A robot's turning base needs a crash stop that still allows a full turn. Please design the lever that passes the blow on. It swings level on a fixed upright pin: shank 31.92 mm, with 25.3 mm between shoulder and head. All distances count from this pin.

The base turns about an axis 445 mm away and carries a round upright dog, 48 mm in diameter, at 262 mm radius. The dog swings the lever 18.35° to either side. There a soft steel tube, 50 mm wide and centred 140 mm along the lever, faces it 25.3 mm from the lever's centre line. The tube folds by 42 mm under 130 kN while the dog follows through another 15° of its turn.

A fixed ring of 232 mm radius surrounds the base's axis, and the lever has to swing past it. Dusty hall; 1,500 a year.

While the tube folds, the dog slides outward along the lever, from 177 to 203 mm from the pin. The lever therefore reaches 208 mm; from about 211 its corners would touch the ring.

At the end of the stroke the dog pushes with 130 × 140/203 = 90 kN, 63 mm beyond the tube's centre. That bends the lever with 5.7 kN m. A section 50 mm deep in the plane of swing and 25 mm thick has a modulus of 10,400 mm³, so the stress is about 545 MPa. Mild steel would bend, so the lever is 42CrMo4, bought quenched and tempered.

Nothing asks for a shaped outline. A length of bright-drawn flat bar, sawn to 236 mm, needs only one reamed hole of 32 mm, which turns freely on the pin. Hot-rolled bar can be up to 26 mm thick, and would not fit under the pin's head. The hole lies 28 mm from the end and leaves 9 mm of steel at each side. The pin takes only the difference of the two forces, 40 kN, or 50 MPa of pressure in the hole.

CAD program (CadQuery, mm):

```python
"""Stop lever, drawn on end: z runs along it from the pin's centre, and the pin lies along y."""

import cadquery as cq

LEVER = (50, 25, 208)
LEVER_TAIL = 28
LEVER_BORE = 32

result = (
    cq.Workplane("XY", origin=(0, 0, -LEVER_TAIL))
    .box(LEVER[0], LEVER[1], LEVER_TAIL + LEVER[2], centered=(True, True, False))
    .faces("<Y")
    .workplane(origin=(0, 0, 0))
    .hole(LEVER_BORE)
)
```
